- Insulates and locates a lithium cell, 17 x 34.5 mm, in a padlock's metal bay. The user pushes it in from below.
- Datum: the cell's centre; x to its plus end, y to the back, z up. The plus nub is 5.6 across and 1.1 long.
- Bay: x ±20.6, y ±10.3, z -6.2 to 10.4.
- Two spring contacts hang from above at x ±18.8: tails 3.6 x 0.2, leaves 6 wide, whose tips swing outwards near z -4.7.
- A knock must not crush the plus contact.
- Two 0.8 mm leads leave at the top front edge, x 8.
- At x ±13.5, z 2.7 a screwdriver must pass from back to front, to heads 4.2 across.
- The user must see which way round the cell goes.
- 50,000 a year.

A box open at the bottom lets the cell in from below and lets the mould's core out the same way. It is injection moulded in ABS, which insulates, with walls of 1.0 to 1.2 mm and 0.6° of draft. At 40.2 x 20.1 x 15.7 mm it fills the bay with a little play.

The roof has two slots, 0.08 mm narrower than the contacts' tails, to grip them. Notches of 7 x 3 mm in the end walls give the tips room to swing.

At the plus end a rib stands 0.4 mm from the cell's shoulder, beside the leaf. In a knock the shoulder meets it before the nub can flatten the contact.

Slots 5.2 mm wide, open at the bottom, pass the screwdriver, and a notch in the front edge passes the leads. Plus and minus are sunk 0.3 mm into the roof. Nothing stops a reversed cell from going in.

The model, in FreeCAD:

```python
"""Cell holder. x and y start at the cell's centre, which lies at z 15.8."""

import math

import FreeCAD as App
import Part
from FreeCAD import Vector

DRAFT = 1
SIDES = (-1, 1)
PAD_Z = 55
BEZEL_SCREWS = [(s * x, PAD_Z + t * 36.5) for s in SIDES for x, t in ((13.5, -1), (17.5, 1))]
BODY_X = 26.9
BULKHEAD = 26.2
WIRE_D = 0.8
DUCT_X = 8
DUCT_W = 4.4
CELL_D = 17
CELL_L = 34.5
CELL_NUB = 1.1
BAY_X, BAY_W, BAY_ROOF, HOLDER_T, HOLDER_FOOT = 18.9, CELL_D + 0.6, 24.6, 1.2, 10.1
STRIP = 0.2
LEAF_W = 6
TAIL_W = 3.6
TAIL_Z = BAY_ROOF + HOLDER_T - 0.5  # the tails end inside the holder's roof, clear of the zinc bulkhead
EYE_Z = 23.5
STOP_X, STOP_Y, TIP_W, TIP_H = CELL_L / 2 - CELL_NUB + 0.4, 4.8, LEAF_W + 1, 3  # the cell's stop, and the notches for the contacts' tips
Z_AXIS = Vector(0, 0, 1)


def rounded_block(x, y, r, height):
    inset = height * math.tan(math.radians(0.6))
    along_x = trapezoid(y, height, 90 - 0.6, x - 2 * r)
    along_y = trapezoid(x, height, 90 - 0.6, y - 2 * r).rotated(Vector(), Z_AXIS, 90)
    corners = []
    for i, (sx, sy) in enumerate(((1, 1), (-1, 1), (-1, -1), (1, -1))):
        corner = Part.makeCone(r, r - inset, height, Vector(), Z_AXIS, 90)
        corner = corner.rotated(Vector(), Z_AXIS, 90 * i)
        corners.append(corner.translated(Vector(sx * (x / 2 - r), sy * (y / 2 - r), HOLDER_FOOT)))
    return along_x.multiFuse([along_y] + corners).removeSplitter()


def trapezoid(width, height, angle, length):
    """A bar along x that stands on the holder's foot."""
    top = width / 2 - height / math.tan(math.radians(angle))
    points = [(-width / 2, 0), (width / 2, 0), (top, height), (-top, height), (-width / 2, 0)]
    profile = Part.makePolygon([Vector(-length / 2, y, HOLDER_FOOT + z) for y, z in points])
    return Part.Face(profile).extrude(Vector(length, 0, 0))


def box(length, width, height, x, y, z):
    """A box centred on x and y, with its bottom at z."""
    return Part.makeBox(length, width, height, Vector(x - length / 2, y - width / 2, z))


holder = rounded_block(2 * (BAY_X + HOLDER_T), BAY_W + 2 * HOLDER_T + 0.1, 1.5, BAY_ROOF + HOLDER_T - HOLDER_FOOT)
holder = holder.cut(rounded_block(2 * BAY_X + 0.32, BAY_W + 0.2, 0.6, BAY_ROOF - HOLDER_FOOT))

# in a knock the cell's shoulder meets this rib before its nub can crush the contact
rib_l = BAY_X + HOLDER_T / 2 - STOP_X
rib_h = BAY_ROOF - HOLDER_FOOT - TIP_H
inset = rib_h * math.tan(math.radians(0.6))
rib = Part.makeWedge(
    0, 0, -HOLDER_T / 2, -HOLDER_T / 2 + inset, inset,
    rib_l, rib_h, HOLDER_T / 2, HOLDER_T / 2 - inset, rib_l - inset,
)
rib = rib.rotated(Vector(), Vector(1, 0, 0), -90).translated(Vector(STOP_X, STOP_Y, BAY_ROOF))
lower_edge = min(rib.Edges, key=lambda e: e.CenterOfMass.x + e.CenterOfMass.z)
rib = rib.makeChamfer(1.5, [lower_edge])
holder = holder.fuse(rib)

# the contacts' tips swing into these notches
holder = holder.cut(trapezoid(TIP_W, TIP_H, 87, 2 * BODY_X))

# slots that grip the contacts' tails
for s in SIDES:
    holder = holder.cut(box(STRIP, TAIL_W - 0.08, HOLDER_T, s * (BAY_X - STRIP / 2), 0, BAY_ROOF))
    holder = holder.cut(box(1.2, TAIL_W - 1.2, HOLDER_T, s * (BAY_X - 0.6), 0, BAY_ROOF))

for x, z in BEZEL_SCREWS:  # slots let a driver through to the bezel's lower screws
    if z < BULKHEAD:
        slot = trapezoid(5.2, z + 2.6 - HOLDER_FOOT, 90 - DRAFT, 2 * BAY_W)
        holder = holder.cut(slot.rotated(Vector(), Z_AXIS, 90).translated(Vector(x, 0, 0)))

# the leads leave by this notch
notch_h = TAIL_Z - EYE_Z + WIRE_D
holder = holder.cut(box(DUCT_W, 3, 2 * notch_h, DUCT_X, -BAY_W / 2, TAIL_Z - notch_h))

# marks for the cell's poles
pole_x = (BAY_X + 7) / 2
for s in SIDES:
    holder = holder.cut(box(5, 1.2, 0.3, s * pole_x, 0, BAY_ROOF))
holder = holder.cut(box(1.2, 5, 0.3, pole_x, 0, BAY_ROOF))

result = holder.removeSplitter()
Part.show(result)
```
